Please draw the small front roller on which a robot vacuum cleaner rests and steers. It sits in a swivelling cup and turns on a fixed steel pin, 2.0 mm in diameter, whose axis is 9 mm above the floor and trails the swivel by 5.5 mm.

The slot in the cup is 15 mm wide, and its upright corners are rounded to 4 mm. It leaves 9.6 mm ahead of and behind the pin's axis, and 10 mm above it.

The robot drives at 0.25 m/s and often turns on the spot. When it drops off a door sill, the roller may take the whole weight for a moment, 28 N. Floors are wood, tile and short carpet, with grit and hair. 50,000 a year.

The pin's height sets the largest radius at 9 mm, which leaves 0.6 mm to the slot. The roller is 14 mm wide, with 0.5 mm to the slot's side at each end. Its edges would meet the slot's rounded corners first, after about 0.4 mm, so that is its free play to each side.

Its tread is a barrel that falls from 9 mm at the middle to 6.5 mm at the ends. It touches a hard floor only near its crown, so it can pivot on the spot without wide edges scrubbing.

PA6 runs dry on steel and resists grit. The bore is 2.2 mm and bears along the full width: 28 N on 2 x 14 mm is 1 MPa, so no bush is needed.

A solid roller would sink and go out of round as it cools. Ring-shaped hollows from both ends leave a hub of 5.6 mm, a rim and a 2 mm web in the middle. The mould parts at the crown, and the gate is on the hub, away from the tread.

The part in FreeCAD (millimetres):

```python
"""Caster roller. It is drawn on end: the pin's axis is Z, and z = 0 is the middle of its width."""

import math
import FreeCAD as App
import Part
from FreeCAD import Vector

SIDES = (1, -1)
PIN_RUN = 2.2
CASTER_ROLLER_R = 9
CASTER_ROLLER_W = 14


def outline(*points):
    """A closed outline of straight lines; a pair of points in place of one is an arc through the first to the second."""
    here, edges = points[0], []
    for point in (*points[1:], points[0]):
        if isinstance(point[0], tuple):
            through, end = point
            arc = Part.Arc(*[Vector(x, 0, z) for x, z in (here, through, end)])
            edges.append(arc.toShape())
            here = end
        elif math.dist(here, point) > 1e-6:
            line = Part.LineSegment(Vector(here[0], 0, here[1]), Vector(point[0], 0, point[1]))
            edges.append(line.toShape())
            here = point
    return Part.Face(Part.Wire(edges))


def turned(*profile):
    """An outline of (radius, z) turned about Z."""
    return outline(*profile).revolve(Vector(0, 0, 0), Vector(0, 0, 1), 360)


def pocket(outer_d, inner_d, z0, z1, draft):
    """A ring at z0 drawn to z1, narrowing by the draft."""
    depth = abs(z1 - z0)
    inset = depth * math.tan(math.radians(draft))
    base, way = Vector(0, 0, z0), Vector(0, 0, z1 - z0)
    outer = Part.makeCone(outer_d / 2, outer_d / 2 - inset, depth, base, way)
    inner = Part.makeCone(inner_d / 2, inner_d / 2 + inset, depth, base, way)
    return outer.cut(inner)


r, half, bore = CASTER_ROLLER_R, CASTER_ROLLER_W / 2, PIN_RUN / 2
roller = turned((bore, -half), (r - 2.5, -half), ((r, 0), (r - 2.5, half)), (bore, half))
for way in SIDES:
    roller = roller.cut(pocket(2 * r - 7.4, 5.6, way * half, way * 1, 1))

result = roller
Part.show(result)
```
